A standard servo, 40 × 20 mm, lies across two posts, one at each end; I want one design for both, 200 a year. They stand on a plate with 41 mm between them.

Count heights from the plate and depths from the face that the servo's lugs bear on. The lug screws are M3, at heights of 19 and 29 mm, in the middle of the post's width, which the plate limits to 7.5 mm. From below come an M3 screw at depth 4 and a 2 mm dowel at depth 18.75, 1.2 mm off the middle, at both posts away from the end with the servo's lead. The servo's top is at 34 mm.

Its three-wire lead comes out of one end at height 24 and must slide past that post with the servo. A second servo lies below it, in a channel 9 mm deep in the plate. Its lead leaves beside the other post, at height 1 and depth 12, and needs a way out too. The servo's rod pulls with 28 N.

The posts differ only in which lead passes them. If each has both lead ways, one design serves both ends.

It is a block of 6061-T6, 7 mm thick, 21.5 mm deep and 34 mm high, level with the servo's top. I mill it round its outline and drill it in a jig. The pull of 28 N is small for this section; it is the thread depth that wants metal, with 6.5 mm for each lug screw.

The upper lead gets a groove in one face, 4.4 mm wide and 2.3 mm deep, over the full depth at height 24. It passes between the two lug screws. The lower lead gets a groove in the opposite face, along the foot, and an arch 8 mm wide and 7 mm high through which it can pass under the post.

The foot has an M3 thread 7 mm deep, and a 2.05 mm hole in which the dowel slips, so the post can't turn on its single screw.

CAD program (CadQuery, mm):

```python
"""Servo pillar. It stands on the plate at z = 16; the lugs bear on its face at x = -17.5, and depth runs toward +X."""

import cadquery as cq

PITCH = {2: 0.4, 2.5: 0.45, 3: 0.5, 4: 0.7, 5: 0.8}
LEAD_IN = 0.3


def block(x0, x1, y0, y1, z0, z1):
    return cq.Workplane("XY", origin=(x0, y0, z0)).box(x1 - x0, y1 - y0, z1 - z0, centered=False)


def bored(plane, at, mouth, d, depth, core, end):
    """What drill and tap or reamer take away, along the plane's y direction."""
    return (
        cq.Workplane(plane, origin=at)
        .polyline([(0, 0), *mouth, (d / 2, depth), (core / 2, depth), (core / 2, end), (0, end + 0.3 * core)])
        .close()
        .revolve(360, (0, 0), (0, 1))
    )


def blind(plane, at, d, depth):
    """A blind tapped hole."""
    return bored(plane, at, [(d / 2, 0)], d, depth, d - PITCH[d], depth + 3 * PITCH[d])


def dowel(plane, at, d, depth):
    """A blind reamed hole, with a chamfer at its mouth."""
    return bored(plane, at, [(d / 2 + LEAD_IN, 0), (d / 2, LEAD_IN)], d, depth, d - 0.2, depth + 0.5)


SERVO_HALF = 10
SERVO_LEAD_Z = -23
SERVO_HOLES_Y = (-5, 5)
GROOVE_W = 4.4
GROOVE_DEEP = 2.3
DOWEL_DEEP = 3.5
DOWEL_SLIP = 2.05
DISC_FLOOR = 7
DISC_TOP = 16
LUG_X = 17.5
BROW_SERVO_Z = 40
PILLAR_T, PILLAR_SCREW_X, PILLAR_DOWEL_X, PILLAR_DOWEL_Y, PILLAR_END = 7, -13.5, 1.25, -1.2, 4
PILLAR_TOP = 50
LEAD_X = LUG_X + SERVO_LEAD_Z
LEAD_Z = DISC_FLOOR + SERVO_HALF + 0.1

part = (
    block(-LUG_X, PILLAR_END, -PILLAR_T / 2, PILLAR_T / 2, DISC_TOP, PILLAR_TOP)
    .edges("|Y and >X and >Z")
    .fillet(2)
)

# The passage for the lead at the foot
passage = (
    block(LEAD_X - 4, LEAD_X + 4, -PILLAR_T, PILLAR_T, DISC_TOP - 1, 23)
    .edges("|Y and >Z")
    .fillet(3.5)
)
part = part.cut(passage)

# The grooves for the servos' leads
for x0, y, z in ((LEAD_X, PILLAR_T / 2, LEAD_Z), (-LUG_X - 4, -PILLAR_T / 2, BROW_SERVO_Z)):
    part = part.cut(
        block(x0, PILLAR_END + 4, y - GROOVE_DEEP, y + GROOVE_DEEP, z - GROOVE_W / 2, z + GROOVE_W / 2)
    )

# Screw and dowel in the foot, servo screws in the lug face
part = part.cut(blind("XZ", (PILLAR_SCREW_X, 0, DISC_TOP), 3, 7))
part = part.cut(dowel("XZ", (PILLAR_DOWEL_X, PILLAR_DOWEL_Y, DISC_TOP), DOWEL_SLIP, DOWEL_DEEP))
for y in SERVO_HOLES_Y:
    part = part.cut(blind("YX", (-LUG_X, 0, BROW_SERVO_Z + y), 3, 6.5))

result = part
```
